- Tread of a driven wheel on an indoor delivery robot. The axle stands 70 mm above the floor.
- It goes on an aluminium hub. From the wheel's inner face (z = 0): flange 127 mm across up to z = 10, whose first 4 mm are a lid that unscrews, then a seat that tapers from 115.2 mm to 114 mm at z = 45.
- The mudguard and the well in the chassis leave room from z = -3 to z = 47.5.
- Carries about 100 N; drive torque up to 10 N·m, both ways; 0.8 m/s.
- Wet-mopped tile, 5 mm door sills, grease and crumbs.
- Two wheels a robot, 6,000 tyres a year.

Grip on wet tile matters most here, so I choose a soft rubber, compression moulded and bonded to the hub. It is nitrile rubber (NBR) of about 60 Shore A, because grease swells and softens natural rubber. The mould parts in the middle of the tread.

The axle height fixes the diameter at 140 mm. The tread is 45 mm wide, as wide as the hub. Over the seat the rubber is 12.4 to 13 mm thick, which softens sills without needing air. It also laps over the flange, 6.3 mm thick, so the tread keeps its full width and no metal edge meets the floor. The lap stands 0.2 mm clear of the flange and is not bonded to it, so that the lid comes off.

The bond is lightly loaded. 10 N·m at a radius of 57 mm is 175 N, spread over about 12,500 mm2, or 0.014 MPa.

The outer corners are rounded to 4 mm, so that the wheel can scrub round on the spot. Each shoulder has 36 cross grooves, 3 mm wide and 1.5 mm deep, to let water out. The two rows are staggered, so the wheel does not run over both grooves at once.

The part in build123d (millimetres):

```python
"""Tyre."""

from build123d import *

WHEEL_D = 140
WHEEL_WIDTH = 45
HUB_FLANGE = 10
FLANGE_R = 63.5
HUB_R = 57
BASE = (Align.CENTER, Align.CENTER, Align.MIN)
TYRE_SEAT = ((HUB_R + 0.6, HUB_FLANGE), (HUB_R, WHEEL_WIDTH))
TREAD_GROOVES = 36

r = WHEEL_D / 2
with BuildPart() as tyre:
    with BuildSketch(Plane.XZ) as section:
        Polygon((FLANGE_R + 0.2, 0), (r, 0), (r, WHEEL_WIDTH), TYRE_SEAT[1], (TYRE_SEAT[0][0], HUB_FLANGE + 0.4), (FLANGE_R + 0.2, HUB_FLANGE + 0.4), align=None)
        fillet(section.vertices().group_by(Axis.X)[-1], 4)
    revolve(axis=Axis.Z)
    for z in (0, WHEEL_WIDTH - 14):  # tread grooves in each shoulder, staggered
        with Locations((0, 0, z)), PolarLocations(r, TREAD_GROOVES, 180 / TREAD_GROOVES * (z > 0)):
            Box(3, 3, 14, align=BASE, mode=Mode.SUBTRACT)

result = tyre.part
```
